A dealer must be able to take the echo sounder out of a survey boat through a hatch 350 x 172 mm. The whole sounder lies under the deck, ahead of the hatch, where no screwdriver reaches. Design the removable plate that carries it; 200 a year.

In mm, x aft from the bow, y from the centre line: the sounder weighs 0.86 kg, is 240 x 150, and has M4 fixings at x 246 and 472, y ±64. The plate lies on a flat floor from x 221 to 503. Two fixed headed pins stand in the floor at (230, ±55), with an 8 mm neck, a 14 mm head and 2.3 mm under the head. Two M4 threads at (493, ±16) can be reached from above. The boat may be carried nose up, so the sounder's 8.4 N can act in any direction.

Since the front can't be screwed down, it slides into place. Two slots 8.6 mm wide open forward and run onto the necks of the pins, whose heads then keep the front from lifting. The slots widen at the mouth, so they find the pins unseen. At the back two M4 screws stop it sliding out; their 5 mm holes leave half a millimetre all round.

The plate is 2 mm 5052 aluminium, cut by laser and anodised. It leaves 0.3 mm under the heads, so it slides freely and can hardly rattle. At 277 x 150 mm it is as wide as the sounder and passes the hatch with 11 mm a side.

Four 4 mm holes take pressed-in studs, so the sounder's nuts go on from above and nothing has to be held from below. These four are drilled, to between 4.00 and 4.08 mm, as the laser cuts them too loosely for the studs to grip. Two windows of 98 x 112 mm save about 117 g.

CAD program (build123d, mm):

```python
"""Sounder sled."""

from build123d import *

SIDES = (-1, 1)  # port, starboard
SHEET = 2
SLED_X = (224, 501)
KEEPERS, SLED_SCREWS = ([(x, side * y) for side in SIDES] for x, y in ((230, 55), (493, 16)))
KEEPER_NECK = 8
SOUNDER_X = 359
SOUNDER = (240, 150, 50)
SOUNDER_STUDS = [(SOUNDER_X + x * 113, y * 64) for x in SIDES for y in SIDES]
STUD_D = 4


def lightening():
    with BuildSketch() as windows:
        with Locations(*[(SOUNDER_X + end * 56, 0) for end in SIDES]):
            RectangleRounded(98, 112, 10)
    return windows.sketch


fore, aft = SLED_X
with BuildPart() as sled:
    with BuildSketch():
        with Locations(((fore + aft) / 2, 0)):
            RectangleRounded(aft - fore, SOUNDER[1], 6)
        add(lightening(), mode=Mode.SUBTRACT)
        for x, y in KEEPERS:
            half = KEEPER_NECK / 2 + 0.3
            with Locations((x, y)):
                Circle(half, mode=Mode.SUBTRACT)
            Polygon((x, y + half), (fore + 3, y + half), (fore - 1, y + half + 3), (fore - 1, y - half - 3), (fore + 3, y - half), (x, y - half), align=None, mode=Mode.SUBTRACT)
        for size, places in ((5, SLED_SCREWS), (STUD_D, SOUNDER_STUDS)):
            with Locations(*places):
                Circle(size / 2, mode=Mode.SUBTRACT)
    extrude(amount=SHEET)

result = sled.part
```
